- Clamps a toothed pulley on the end of a keyed shaft, and keeps the belt from running off that side.
- Datum: the pulley's outer end face.
- Pulley: 30.7 mm over the teeth, bore 14 mm.
- Belt: its back runs at 17.05 mm radius.
- Shaft: ends 2.3 mm inside the bore, with an M5 thread in its end. The clamping force must go into the pulley, not the shaft.
- A cast cover passes 4.5 mm beyond the pulley's face at the middle, and about 3 mm at the belt's edge.
- Up to 6000 rpm; the belt leans on the cap with a few newtons.
- Three on each robot, 1200 a year.

A round disc with a centring boss is a quick turned part, made from 6061 bar and then drilled and countersunk in a collet.

The disc is 35 mm across, so it stands 0.45 mm above the belt's back, and 2 mm thick. Its inner face is coned by 10° over the outer 1.7 mm, so a wandering belt meets a slope instead of a sharp edge.

The boss is 13.9 across and 2 long. It centres the cap in the 14 mm bore and stops 0.3 short of the shaft, which leaves the whole screw force on the pulley.

With so little room under the cover, the screw is an M5 countersunk one. Its 11.2 mm countersink is 2.85 deep, more than the disc alone has, so it runs on into the boss. Together they are 4 mm thick, and nothing stands out above the disc.

CAD program (build123d, mm):

```python
"""Large cap."""

import math
from dataclasses import dataclass
from build123d import *

LEAD_IN = 0.5
CLEARANCE = {3: 3.4, 4: 4.5, 5: 5.5, 6: 6.6, 8: 9, 10: 12}


def shape(points):
    """A face inside points (x, y), or (x, y, radius) where the corner is round."""
    with BuildSketch() as sketch:
        with BuildLine():
            Polyline(*(p[:2] for p in points), close=True)
        make_face()
        for x, y, radius in (p for p in points if len(p) == 3):
            fillet(sketch.vertices().sort_by_distance((x, y, 0))[0], radius)
    return sketch.face()


def turn(profile, at=Plane.XY, mode=Mode.ADD):
    """Revolves a profile of (radius, height) about a work plane's normal."""
    with BuildSketch(Plane(at.origin, at.x_dir, -at.y_dir)) as sketch:
        add(shape(profile) if isinstance(profile, (list, tuple)) else profile)
    revolve(sketch.sketch, Axis(at.origin, at.z_dir), mode=mode)


@dataclass(frozen=True)
class Frame:
    """A servo motor's flange and shaft, and the timing belt that goes with it."""
    side: float
    corner_d: float
    flange_t: float
    pilot: float
    circle: float
    screw: int
    shaft: float
    collar_z: float
    key: float
    key_proud: float
    end_screw: int
    hub: float  # length of a pulley on the shaft
    cap_t: float
    cap_boss: float
    pitch: float
    belt_w: float
    belt_t: float
    groove_r: float
    groove_depth: float
    tooth_r: float
    rim_t: float

    @property
    def keyway(self):
        """From the axis to the floor of a hub's keyway."""
        return self.shaft / 2 + self.key_proud + 0.2

    @property
    def belt_z(self):
        """From the motor's flange to the middle of the belt."""
        return self.collar_z + (self.hub + self.rim_t) / 2

    def tip_r(self, teeth):
        """Outside radius of an HTD pulley."""
        return round(teeth * self.pitch / 2 / math.pi - {3: 0.38, 5: 0.57}[self.pitch], 2)


FRAME_60 = Frame(side=60, corner_d=79, flange_t=7, pilot=50, circle=70, screw=5, shaft=14, collar_z=13, key=5, key_proud=2, end_screw=5,
                 hub=12, cap_t=2, cap_boss=2, pitch=5, belt_w=9, belt_t=1.7, groove_r=1.6, groove_depth=2.2, tooth_r=0.5, rim_t=1.5)
FRAME_40 = Frame(side=40, corner_d=53, flange_t=4, pilot=30, circle=46, screw=4, shaft=8, collar_z=7.5, key=2, key_proud=0.8, end_screw=3,
                 hub=8, cap_t=1, cap_boss=1.5, pitch=3, belt_w=6, belt_t=1.2, groove_r=0.9, groove_depth=1.3, tooth_r=0.3, rim_t=0.8)
RIM_FLARE = 10


@dataclass(frozen=True)
class Turned:
    """A turned piece: outside and bore are runs of (diameter, from z, to z), upward; every outer corner is chamfered.
    A flange whose face at belt_side guides a belt is coned over the outer flare of it."""
    outside: tuple
    bore: tuple = ()
    edge: float = LEAD_IN
    belt_side: float = 0
    flare: float = 0

    def side(self, runs, out):
        """The (radius, z) of the outside (1) or the bore (-1), upward."""
        points = []
        for k, (d, low, high) in enumerate(runs):
            for z, up, near in ((low, 1, k - 1), (high, -1, k + 1)):
                step = out * (d - runs[near][0]) / 2 if 0 <= near < len(runs) else 9
                edge = round(min(self.edge, (high - low) / 4), 1) if step >= 2 * self.edge else 0
                if self.flare and out > 0 and z == self.belt_side and step > 0:
                    points += [(d / 2 - self.flare, z), (d / 2, z + up * self.flare * math.tan(math.radians(RIM_FLARE)))][::up]
                else:
                    points += [(d / 2 - out * edge, z), (d / 2, z + up * edge)][::up] if edge else [(d / 2, z)]
        return points

    def profile(self):
        ends = [(0, self.outside[0][1]), (0, self.outside[-1][2])]
        return [*self.side(self.outside, 1), *reversed(self.side(self.bore, -1) or ends)]


def cap_blank(frame, d):
    return Turned(((frame.shaft - 0.1, -frame.cap_boss, 0), (d, 0, frame.cap_t)), edge=0.2, flare=frame.belt_t)


CAPS = {"Large cap": (FRAME_60, 35), "Pinion cap": (FRAME_60, 23), "Shoulder cap": (FRAME_60, 47), "Small cap": (FRAME_40, 26)}
SUNK_HEAD = 2.24  # ISO 10642, in diameters


def end_cap(frame, d):
    """Clamps a pulley on its shaft, and is its outer flange."""
    head = SUNK_HEAD * frame.end_screw / 2
    with BuildPart() as cap:
        turn(cap_blank(frame, d).profile())
        with Locations((0, 0, frame.cap_t)):
            CounterSinkHole(CLEARANCE[frame.end_screw] / 2, head, counter_sink_angle=90)
    return cap.part


result = end_cap(*CAPS['Large cap'])
```
